- Top of a control cabinet, with a sloping front for the operator panel. 300 a year.
- Datum: the rear edge on the centreline, at the top surface.
- The cabinet is 390 mm wide. Its side walls run level for 452 mm, then fall at 42° until 764 mm from the datum. The front corners of the cabinet are cut off by 24 mm.
- Operator panel, 335 x 340 mm, 3.6 kg, begins 22 mm down the slope. Its rear body, 297 x 292 mm, begins 24 mm below the panel's upper edge and goes through the roof; it is held by M4 screws from behind on 311 x 316 mm.
- Two lamps with 22 mm barrels at 283 mm, and two 12 mm buttons at 328 mm, all 130 mm off centre.
- Four M4 fixings in the flat, 62 and 390 mm from the datum and 145 mm off centre, each closed by a screw from above.
- Walls are thin painted steel and are joined to the roof for good. Dust and splashes fall on it.

A single sheet with one bend covers flat and slope, so there is no seam across the top for water to enter. I use 2 mm DC01, which bends easily, welds to the walls and takes powder coating.

The panel's window is 301 x 296 mm, 2 mm clear of its body all round, and the panel's own rim covers the cut. Lamps and buttons get 22.5 and 12.2 mm holes. All of these are lasered in the flat blank together with the two clipped front corners. Four more holes take M4 clinch nuts.

The finished sheet is far too long for a 300 mm tumbler. The edges of its outline and window are therefore broken by 0.3 mm with a hand-held brush before bending, while the blank still lies flat. The round holes stay as cut, because a clinch nut needs a sharp-edged hole to grip.

The part in FreeCAD (millimetres):

```python
"""Roof. The brief's datum lies at x = 130, y = 0, z = 1190; +x runs to the front and +z up."""

import FreeCAD as App
import Part
from FreeCAD import Vector
from math import cos, radians, sin, tan

SHEET, BEND_R = 2, 2
EDGE_BREAK = 0.3  # on the cut edges that a hand meets
CAB_X1 = 894
CAB_HALF = 195
CAB_Z = 1190
CAB_CHAMFER = 24
SEAMS = (-116, 129)
SEAM_GAP = 2
SLOPE_X, SLOPE = 582, 42
PANEL_L, PANEL_W, PANEL_START = 335, 340, 22
LAMP_X, LAMP_Y, LAMP_BUTTON_X = 413, 130, 458
ROOF_FIXING_X, ROOF_FIXING_L, ROOF_FIXING_W = 356, 328, 290
CLEAR = {2.5: 2.9, 3: 3.4, 4: 4.5, 5: 5.5, 6: 6.6, 8: 9, 10: 11, 12: 13.5, 14: 15.5, 16: 17.5}
CLINCH = {4: (5.4, 7.9, 2), 6: (8.7, 11, 4)}  # self-clinching nuts: hole, body and its height


def grid(a, b):
    return [(i * a / 2, j * b / 2) for i in (-1, 1) for j in (-1, 1)]


def punch(x, y, d, z=0):
    """A cutter through the sheet whose upper face lies at z."""
    return Part.makeCylinder(d / 2, SHEET + 2, Vector(x, y, z - SHEET - 1))


WALL_X0 = SEAMS[1] + SEAM_GAP / 2
# x runs down the slope and z out of its upper face
SLOPE_PLANE = App.Placement(Vector(SLOPE_X, 0, CAB_Z), App.Rotation(Vector(0, 1, 0), SLOPE))
PANEL_U = PANEL_START + PANEL_L / 2
PANEL_SCREWS = grid(PANEL_L - 24, PANEL_W - 24)


def fold():
    """Bent sheet, BEND_R is the inside radius of the bend."""
    run = (CAB_X1 - SLOPE_X) / cos(radians(SLOPE)) + SHEET
    outer = BEND_R + SHEET
    bend_x = SLOPE_X - outer * tan(radians(SLOPE / 2))
    bend_z = CAB_Z - outer

    def on_bend(r, angle):
        a = radians(angle)
        return Vector(bend_x + r * sin(a), CAB_HALF, bend_z + r * cos(a))

    start_top = Vector(WALL_X0, CAB_HALF, CAB_Z)
    start_low = Vector(WALL_X0, CAB_HALF, CAB_Z - SHEET)
    end_top = SLOPE_PLANE.multVec(Vector(run, CAB_HALF, 0))
    end_low = SLOPE_PLANE.multVec(Vector(run, CAB_HALF, -SHEET))
    top = [on_bend(outer, a) for a in (0, SLOPE / 2, SLOPE)]
    low = [on_bend(BEND_R, a) for a in (SLOPE, SLOPE / 2, 0)]
    section = Part.Wire([
        Part.LineSegment(start_top, top[0]).toShape(),
        Part.Arc(*top).toShape(),
        Part.LineSegment(top[2], end_top).toShape(),
        Part.LineSegment(end_top, end_low).toShape(),
        Part.LineSegment(end_low, low[0]).toShape(),
        Part.Arc(*low).toShape(),
        Part.LineSegment(low[2], start_low).toShape(),
        Part.LineSegment(start_low, start_top).toShape(),
    ])
    return Part.Face(section).extrude(Vector(0, -2 * CAB_HALF, 0))


def roof_blank():
    run = (CAB_X1 - SLOPE_X) / cos(radians(SLOPE)) + SHEET

    # cuts in the slope, drawn in its own frame
    sloped = []
    for side in (-1, 1):
        corner = [
            Vector(run - CAB_CHAMFER / cos(radians(SLOPE)), side * CAB_HALF, -SHEET - 1),
            Vector(run, side * CAB_HALF, -SHEET - 1),
            Vector(run, side * (CAB_HALF - CAB_CHAMFER), -SHEET - 1),
        ]
        sloped.append(Part.Face(Part.makePolygon(corner + corner[:1])).extrude(Vector(0, 0, SHEET + 2)))
    window = Part.makeBox(PANEL_L - 34, PANEL_W - 44, SHEET + 2,
                          Vector(PANEL_U - PANEL_L / 2 + 22, -PANEL_W / 2 + 22, -SHEET - 1))
    sloped.append(window.makeFillet(3, [e for e in window.Edges if e.BoundBox.ZLength > SHEET]))
    sloped += [punch(PANEL_U + u, v, CLEAR[4]) for u, v in PANEL_SCREWS]
    cuts = [s.transformed(SLOPE_PLANE.toMatrix()) for s in sloped]

    for x, d in ((LAMP_X, 22.5), (LAMP_BUTTON_X, 12.2)):
        cuts += [punch(x, side * LAMP_Y, d, CAB_Z) for side in (-1, 1)]
    cuts += [punch(ROOF_FIXING_X + x, y, CLINCH[4][0], CAB_Z) for x, y in grid(ROOF_FIXING_L, ROOF_FIXING_W)]
    return fold().cut(cuts)


def is_cut(edge):
    """Outline and window edges, without the holes, the edges through the sheet and the bend lines."""
    if len(edge.Vertexes) < 2 or abs(edge.Length - SHEET) < 0.01:
        return False
    c = edge.CenterOfMass
    return not (abs(c.y) < 1 and abs(c.x - SLOPE_X) < BEND_R + SHEET)


blank = roof_blank()
result = blank.makeChamfer(EDGE_BREAK, [e for e in blank.Edges if is_cut(e)])
Part.show(result)
```
